- Two of these hold a bridge above a plate in a gauge's dry chamber and line up the bearings in both. Datum: the plate's top.
- Plate: 4 mm thick, reamed 5 mm hole, lying on a boss with an M4 thread 8.5 mm deep. The pillar clamps it there.
- Bridge: 4 mm thick, underside at 18 mm, reamed 5 mm hole, held by an M3 x 8 screw over a 0.5 mm washer.
- The bearings give the shaft about 0.05 mm of play, so misalignment must be less.
- Loads are a few newtons; fitted from above by hand tool.
- 6,000 a year.

A hexagon bar gives the spanner its grip without milling, so the pillar is sawn and turned from 7 mm brass hexagon. Shoulders 18 mm apart set the bridge's height.

Threads centre poorly, so a 4.97 mm spigot at each end does the lining-up. In the 5 mm holes it has 0.03 mm of play, less than the bearing's own. Each spigot is 2.5 mm long, short of the 4 mm sheets, so it never bottoms and the shoulders always clamp.

Below the plate an M4 stud reaches 11 mm down, which puts 7 mm into the boss and stays clear of the end of its thread. The top is tapped M3, 7 mm deep from the spigot's end. The 8 mm screw enters 6 mm of that, so it pulls the bridge tight before it could touch bottom.

CAD program (build123d, mm):

```python
"""Pillar. Its spigots fit plate and bridge, and so line up their bushes."""

from build123d import *

PITCH = {3: 0.5, 4: 0.7, 8: 1.25, 20: 1.5}
PILLAR_AF = 7
PILLAR_L = 18
PILLAR_STUD = 11
PILLAR_TAP = 7
SPIGOT_D = 4.97
SPIGOT_L = 2.5
SPIGOT_EDGE = 0.2
UP, DOWN = (Align.CENTER, Align.CENTER, Align.MIN), (Align.CENTER, Align.CENTER, Align.MAX)


def tapped(d, depth):
    """Blind threads at the current locations, drilled three pitches deeper."""
    Cylinder(d / 2, depth, align=DOWN, mode=Mode.SUBTRACT)
    Cylinder((d - PITCH[d]) / 2, depth + 3 * PITCH[d], align=DOWN, mode=Mode.SUBTRACT)


def pin(d, length, edge):
    with BuildPart() as part:
        Cylinder(d / 2, length, align=UP)
        chamfer(part.edges().filter_by(GeomType.CIRCLE), edge)
    return part.part


with BuildPart() as part:
    with BuildSketch():
        RegularPolygon(PILLAR_AF / 2, 6, major_radius=False)
    extrude(amount=PILLAR_L)
    add(Pos(Z=-SPIGOT_L) * pin(SPIGOT_D, PILLAR_L + 2 * SPIGOT_L, SPIGOT_EDGE))
    Cylinder(4 / 2, PILLAR_STUD, align=DOWN)
    chamfer(part.edges().sort_by(Axis.Z)[0], 0.5)
    with Locations((0, 0, PILLAR_L + SPIGOT_L)):
        tapped(3, PILLAR_TAP)

result = part.part
```
